We need 100 a year of the upright bulkhead that divides a driverless forklift's machinery bay from its battery and ties the rear frame to the two front legs. Sizes are from the truck's centre line (right positive) and the floor. Side panels meet it at ±535 up to 1,255 high; leg covers end on it at ±595, from 95 to 280 high, with 14 mm outer corners. Rails butt on its front between ±440 and ±495, and two spines on its rear at ±42 to ±54. A 75 mm cylinder passes at (0, 165), power cables at (-380, 886), hoses at (-10, 1,028). It carries a 36 kg pump unit on M10 screws at x -130 and -20, heights 550 and 595, and a 17 kg valve bank on M8 at x 70 and 180, heights 1,092 and 1,115. The controllers' heat plate is held by M8 at (-270, 1,225), (-270, 1,100), (-465, 925) and (-75, 925). Pairs of M6 hold the horn at x -483 and -377, height 1,010, the reach encoder at x 157 and 243, height 180, and the travel control at x 223 and 241, height 1,205. A few thinner lines cross at (-503, 519) and (0, 245). The rear wheels push up with as much as 19 kN behind it.

One flat plate can do all of this, so I cut it from 12 mm S235 and drill it; everything around it is welded steel. It is 1,070 mm wide between the panels. Below 280 mm it widens to 1,190, and these ears close the rear ends of the legs, with the covers' 14 mm corner.

The cylinder gets an 84 × 80 mm opening, which leaves 4.5 mm at each side and 2.5 above and below. It is as wide as the gap between the spines, so they stand right at its edges. Cables pass a 200 × 36 mm window and hoses one of 96 × 124, both with 15 mm corners that an edge strip can follow. Two 40 mm holes take the few lines that cross lower down.

The 12 mm thickness gives the pump's M10 screws 1.2 diameters of thread, so no nuts are needed in the battery bay. The threads are masked when the frame is painted. The plate weighs about 116 kg, useful behind the load wheels.

The part in build123d (millimetres):

```python
"""Centre plate."""

from functools import cache
from build123d import *

BOTH = (-1, 1)
HANGING = (Align.CENTER, Align.CENTER, Align.MAX)


def corners_of(length, width):
    return [(a * length / 2, b * width / 2) for b in BOTH for a in BOTH]


def shifted(centre, points):
    return [(centre[0] + u, centre[1] + v) for u, v in points]


def symmetric(*half):
    """A right half's corners, followed by their mirror images."""
    return [*half, *((-u, *rest) for u, *rest in reversed(half) if u)]


BODY_HALF, WALL = 545, 10
INNER_HALF = BODY_HALF - WALL
SKIRT_Z = 95
LEG_TOP = 280
BULKHEAD_T = 12
BULKHEAD_TOP = 1255
SPINE_X = 42
CABLE_WINDOW = (-380, 886, 200, 36)
HOSE_WINDOW = (-10, 1028, 96, 124)
WINDOW_R = 15
WAY_D = 40
BULKHEAD_WAYS = [(-503, 519), (0, 245)]
LEG_OUT = 595
LEG_T = 6
LEG_BEND = 8
CHANNEL_H = 140
RAIL_Z = SKIRT_Z + CHANNEL_H / 2
PUMP_AT = (-75, 325)
PUMP_Z = 650
PUMP_BRACKET_SCREWS = [(x, z) for x in (-55, 55) for z in (-55, -100)]
VALVE_SCREWS = [(x, z) for x in (70, 180) for z in (-155, -178)]
TRAVEL_SCREWS = [(x, -65) for x in (-9, 9)]
HEAT_SCREWS = [(-270, 1225), (-270, 1100), (-465, 925), (-75, 925)]
DRAW_WIRE = (100, 80, 70)
HORN = (120, 90, 35)
HORN_AT = (-430, 1010)
REACH_WIRE_AT = (200, 180)
LEVER_Z = 1270
LEVERS = {"Lift": (15, -10, 137), "Tilt": (65, 0, 107), "Reach": (115, 14, 84), "Travel": (232, 18, 60)}  # x, lean, length past the knee


def unit_screws(size):
    """Large units have four feet, small ones two."""
    length, width, _ = size
    return corners_of(length - 14, width - 14) if width >= 100 else [(s * (length / 2 - 7), 0) for s in BOTH]


def outline(*corners):
    """A face through corners (u, v); a third number is a radius, or a chamfer if it is negative."""
    with BuildSketch() as sketch:
        Polygon(*(corner[:2] for corner in corners), align=None)
        for u, v, *size in corners:
            if size and size[0]:
                vertex = sketch.vertices().sort_by_distance((u, v, 0))[0]
                fillet(vertex, size[0]) if size[0] > 0 else chamfer(vertex, -size[0])
    return sketch.sketch


def rounded(length, width, radius, centre=(0, 0)):
    (u0, v0), _, _, (u1, v1) = shifted(centre, corners_of(length, width))
    return outline((u0, v0, radius), (u1, v0, radius), (u1, v1, radius), (u0, v1, radius))


def pad(face, height, at=Location(), mode=Mode.ADD):
    extrude(at * face, height, dir=Plane(at).z_dir, mode=mode)


def pocket(face, height, at=Location()):
    pad(face, height, at, Mode.SUBTRACT)


def holes(diameter, places, depth=None):
    """Through holes, or holes that go down from each place by depth."""
    with Locations(*places):
        Hole(diameter / 2) if depth is None else Cylinder(diameter / 2, depth, align=HANGING, mode=Mode.SUBTRACT)


@cache
def make_centre_plate():
    """The bulkhead between machinery and battery; its ears close the legs.

    Drawn lying flat: x runs to the truck's right, y up from the floor, and z aft from the plate's front face.
    """
    with BuildPart() as part:
        pad(outline(*symmetric((LEG_OUT, SKIRT_Z), (LEG_OUT, LEG_TOP, LEG_BEND + LEG_T), (INNER_HALF, LEG_TOP), (INNER_HALF, BULKHEAD_TOP))), BULKHEAD_T)
        for x, z, wide, high in (CABLE_WINDOW, HOSE_WINDOW):
            pocket(rounded(wide, high, WINDOW_R, (x, z)), BULKHEAD_T)
        pocket(rounded(2 * SPINE_X, 80, 15, (0, RAIL_Z)), BULKHEAD_T)
        holes(WAY_D, BULKHEAD_WAYS)
        holes(10, shifted((PUMP_AT[0], PUMP_Z), PUMP_BRACKET_SCREWS))
        holes(8, HEAT_SCREWS + shifted((0, LEVER_Z), VALVE_SCREWS))
        holes(6, shifted(REACH_WIRE_AT, unit_screws(DRAW_WIRE)) + shifted(HORN_AT, unit_screws(HORN)) + shifted((LEVERS["Travel"][0], LEVER_Z), TRAVEL_SCREWS))
    return part.part


result = make_centre_plate()
```
